- Carries the left drumstick's striker on the side of a robot's torso. Datum: the stick's pivot, in the stick's own upright plane.
- The mounting plane on the torso lies 29 mm outward. M4 screws there: 119 mm behind the pivot at its height, and 269 mm behind, 139 mm up.
- The stick points forward and 45 degrees inward. The striker's flat side lies 15 mm from the stick's plane, on the side that looks back and inward, toward the torso.
- On that side a 22 mm bearing flange centres the striker on the pivot. Two M4 bolts sit 19.3 mm ahead and 2.3 mm up, and 29.3 mm behind and 20.6 mm up, measured along the stick's heading.
- A level 50 N knock, square to the stick, 227 mm ahead of the pivot.
- Hands touch it; the shop's tumbler takes 300 mm.
- 3 a year.

The knock sets material and section. The front torso screw is 227 + (119 + 30) x 0.707 = 332 mm from the tip along the stick, so it sees 16.6 N m. A 3 mm plate, 54 mm wide less its 4.5 mm hole, has 74 mm³ there: 224 MPa. 5052 yields at about 190, so I use 7075-T6, at about 500.

One flat piece does the job, cut on the laser and bent once. The forearm runs level along the torso, then turns up to the shoulder screw. In front, a 45 degree bend brings the wrist parallel to the stick. Hard 7075 cracks in a tight bend, so the fold runs across the grain. Its inner radius is 18 mm, six thicknesses, as handbooks ask for about six in 3 mm sheet; four, 12 mm, would be 6 mm short. The wrist has room for that: the bend ends 22 mm short of the nearest bolt. Whether 18 mm is enough is to be tested on a strip.

A 22.2 mm hole locates the bearing's flange, and the bolts only clamp. The arm is too long for the tumbler, so its edges get a 0.3 mm chamfer on the mill.

CAD program (FreeCAD, mm):

```python
"""Left arm. Origin: the corner where the outer faces of forearm and wrist would meet, at the pivot's height, 53 mm behind it and 32 mm outward; x runs back, y up, z inward."""

import FreeCAD as App
import Part
from FreeCAD import Vector
from math import cos, radians, sin, tan

Y = Vector(0, 1, 0)
Z = Vector(0, 0, 1)
CLEAR = {3: 3.4, 4: 4.5, 5: 5.5}  # clearance holes, ISO 273 medium
EDGE_BREAK = 0.3  # chamfer on the cut edges that a hand meets, where a piece is too long to tumble
PLATE = 3
THIN_PLATE = 2
STAND_OFF = THIN_PLATE  # skin and tape; the arm stands so far off the torso's frame, on metal spacers
PROFILE = 20
HALF = PROFILE / 2
FRAME_W = 400
FRONT_Y = STAND_OFF + HALF
SHOULDER_Z = 785
PIVOT_X, PIVOT_Y, PIVOT_Z, STICK_TOE, STICK_DROOP = 173, -107, 646, 45, 5
FORK_W = 30
FORK_BOLTS = [(19, 4), (-31, 18)]
FORK_INNER = FORK_W / 2  # from the stick to the wrist
WRIST_PILOT = 22.2
ARM_W, ARM_SLOPE, SHOULDER_Y, WRIST_END, WRIST_CORNER = 54, 29, 162, 30, 8
WRIST_RADIUS = 18  # six thicknesses, for hard 7075 sheet
ARM_X = FRAME_W / 2 + STAND_OFF + PLATE  # the arm's outer face
WRIST_L = (ARM_X - PIVOT_X + FORK_INNER * cos(radians(STICK_TOE))) / sin(radians(STICK_TOE))  # from the bend to the pivot
WRIST_Y = PIVOT_Y + FORK_INNER * sin(radians(STICK_TOE)) + WRIST_L * cos(radians(STICK_TOE))


def polar(r, angle):
    return r * cos(radians(angle)), r * sin(radians(angle))


def turned(x, y, angle):
    """The point x, y turned about the origin."""
    c, s = polar(1, angle)
    return x * c - y * s, x * s + y * c


def rounded(plate, corners, radius):
    """The flat plate with these corners of its outline rounded."""
    middles = [corner + Z * (PLATE / 2) for corner in corners]
    edges = [e for e in plate.Edges if any(e.CenterOfMass.distanceToPoint(m) < 0.01 for m in middles)]
    return plate.makeFillet(radius, edges)


def drilled(plate, holes):
    """The flat plate with holes, each given as its centre and diameter."""
    return plate.cut([Part.makeCylinder(d / 2, PLATE, Vector(x, y, 0)) for (x, y), d in holes])


def bend(angle, width, radius):
    """One bend in plate: it starts at the origin, runs on toward -x, turns up to +z, and is this wide along y."""
    section = Part.makePolygon([Vector(0, 0, 0), Vector(0, 0, PLATE), Vector(0, width, PLATE), Vector(0, width, 0), Vector(0, 0, 0)])
    return Part.Face(section).revolve(Vector(0, 0, PLATE + radius), Y, angle)


ARM_SETBACK = (PLATE + WRIST_RADIUS) * tan(radians(STICK_TOE / 2))
FORK_HOLES = [((0, 0), WRIST_PILOT), *[(turned(*at, -STICK_DROOP), CLEAR[4]) for at in FORK_BOLTS]]  # along the wrist from the pivot, and up; the first centres a bearing's flange
ARM_HOLES = [(FRONT_Y - WRIST_Y, 0), (SHOULDER_Y - WRIST_Y, SHOULDER_Z - PIVOT_Z)]


def upper_arm():
    """Forearm, elbow and shoulder, flat on the torso's side; x runs back from the wrist's corner, y up from the pivot."""
    shoulder, w = Vector(*ARM_HOLES[1], 0), ARM_W / 2
    elbow, mitre = shoulder.x - shoulder.y * tan(radians(ARM_SLOPE)), w * tan(radians(45 - ARM_SLOPE / 2))
    across, along = Vector(*polar(w, -ARM_SLOPE), 0), Vector(*polar(w, 90 - ARM_SLOPE), 0)
    corners = [Vector(elbow - mitre, w, 0), Vector(elbow + mitre, -w, 0)]
    sides = Part.makePolygon([shoulder - across, corners[0], Vector(ARM_SETBACK, w, 0), Vector(ARM_SETBACK, -w, 0), corners[1], shoulder + across])
    end = Part.Arc(shoulder + across, shoulder + along, shoulder - across).toShape()
    arm = Part.Face(Part.Wire(sides.Edges + [end])).extrude(Z * PLATE)
    return drilled(rounded(arm, corners, WRIST_CORNER), [(at, CLEAR[4]) for at in ARM_HOLES])


def wrist():
    """The flat beyond the bend, from the origin toward -x."""
    pivot, w = ARM_SETBACK - WRIST_L, ARM_W / 2
    end = pivot - WRIST_END
    flat = Part.makeBox(-end, ARM_W, PLATE, Vector(end, -w, 0))
    flat = rounded(flat, [Vector(end, w, 0), Vector(end, -w, 0)], WRIST_CORNER)
    return drilled(flat, [((pivot - x, y), d) for (x, y), d in FORK_HOLES])


def make_left_arm():
    upper = upper_arm()
    lower = wrist().translated(Vector(-ARM_SETBACK, 0, 0)).rotated(Vector(0, 0, 0), Y, STICK_TOE)
    corner = bend(STICK_TOE, ARM_W, WRIST_RADIUS).translated(Vector(ARM_SETBACK, -ARM_W / 2, 0))
    arm = upper.fuse([corner, lower]).removeSplitter()
    flats = sorted(arm.Faces, key=lambda face: face.Area)[-4:]
    bends = [face for face in arm.Faces if isinstance(face.Surface, Part.Cylinder) and abs(face.Surface.Axis.dot(Y)) > 0.999]
    bend_lines = [edge for face in bends for edge in face.Edges if isinstance(edge.Curve, Part.Line)]
    rim = [edge for face in flats + bends for edge in face.OuterWire.Edges if not any(edge.isSame(line) for line in bend_lines)]
    return arm.makeChamfer(EDGE_BREAK, rim)


result = make_left_arm()
Part.show(result)
```
